We need an airtight, flexible link between two rectangular air spouts in a robot vacuum. The moving one, 50 × 21 mm outside with corners of R6, ends at y 43.5. The fixed one, 58 × 29 mm with corners of R10, is a spigot 3 mm long that starts at y 58 and ends against a wall at y 61. Both are centred at z 31.5 when the robot stands on hard floor. The moving spout swings about an axis 91.5 mm ahead of its end, up by 3.5 degrees and down by 1. Inside, the pressure is up to 3 kPa below the room's, and dust and grit pass through. The chassis below rises to z 15, and a shelf lies above at z 52.4. It must not hold the roller off the floor. 100,000 a year.

The moving end rises 91.5 × sin 3.5° = 5.6 mm and sinks 1.6 mm across a gap of 14.5 mm. A plain sleeve would pull on the roller, so the boot is a bellows with a skin about 0.6 mm thick, in folds that measure 2.9 mm along the duct from ridge to valley. Silicone stays soft and can be stripped off the mould's core in spite of the folds.

Both ends hold by their own stretch. Each opening is 0.8 mm smaller all round than its spout, which stretches the rubber by 3 to 4 %. The bands there are 2 mm thick, so that they grip. The front band is 4.4 mm long; the rear one is 2.4 mm, to suit the short spigot.

The folds reach from about z 16 to 47, clear of chassis and shelf. The rear band, once stretched over the spigot, reaches 14.5 + 2 = 16.5 mm either way from the centre, from z 15 to 48. That clears the shelf but leaves no gap to the chassis. A touch there does no harm, as this end stands still and the soft band gives. Whether the flat sides stay open at 3 kPa has to be tested; the folds stiffen them.

CAD program (CadQuery, mm):

```python
"""Duct boot. Bellows: the neck is stretched by 3 to 4 % over the fixed frame's spigot, and the collar over the spout, which floats with the roller."""

import cadquery as cq

THIN = 2.0
SPOUT_X, SPOUT_LOW, SPOUT_HIGH, SPOUT_END = 23, 23, 40, 43.5
BOOT_Y = 61
BOOT_NECK = 6
BOOT_FOLD = 2.9


def spout_outline(grow, y):
    r = 4 + grow
    width, height = 2 * (SPOUT_X - 4), SPOUT_HIGH - SPOUT_LOW - 8
    return (
        cq.Workplane("XZ", origin=(0, y, 0))
        .moveTo(-width / 2, SPOUT_LOW - grow)
        .hLine(width)
        .tangentArcPoint((r, r))
        .vLine(height)
        .tangentArcPoint((-r, r))
        .hLine(-width)
        .tangentArcPoint((-r, -r))
        .vLine(-height)
        .tangentArcPoint((r, -r))
        .close()
        .val()
    )


def skinned(*rows):
    return cq.Workplane(obj=cq.Solid.makeLoft([spout_outline(g, y) for g, y in rows], True))


stretch, band, skin = 0.8, 2, 1
collar, neck = THIN - stretch, BOOT_NECK - stretch
folds = [(BOOT_NECK + 0.6 if k % 2 else THIN + 0.9, SPOUT_END + k * BOOT_FOLD) for k in range(6)]
front, rear = (SPOUT_END - 5.2, SPOUT_END - 0.8), (folds[-1][1] + 0.6, BOOT_Y)

boot = skinned(*((collar + band, y) for y in front), *folds, *((neck + band, y) for y in rear))
boot = boot.cut(skinned(*((collar, y) for y in front), *((g - skin, y) for g, y in folds), *((neck, y) for y in rear)))

result = boot
```
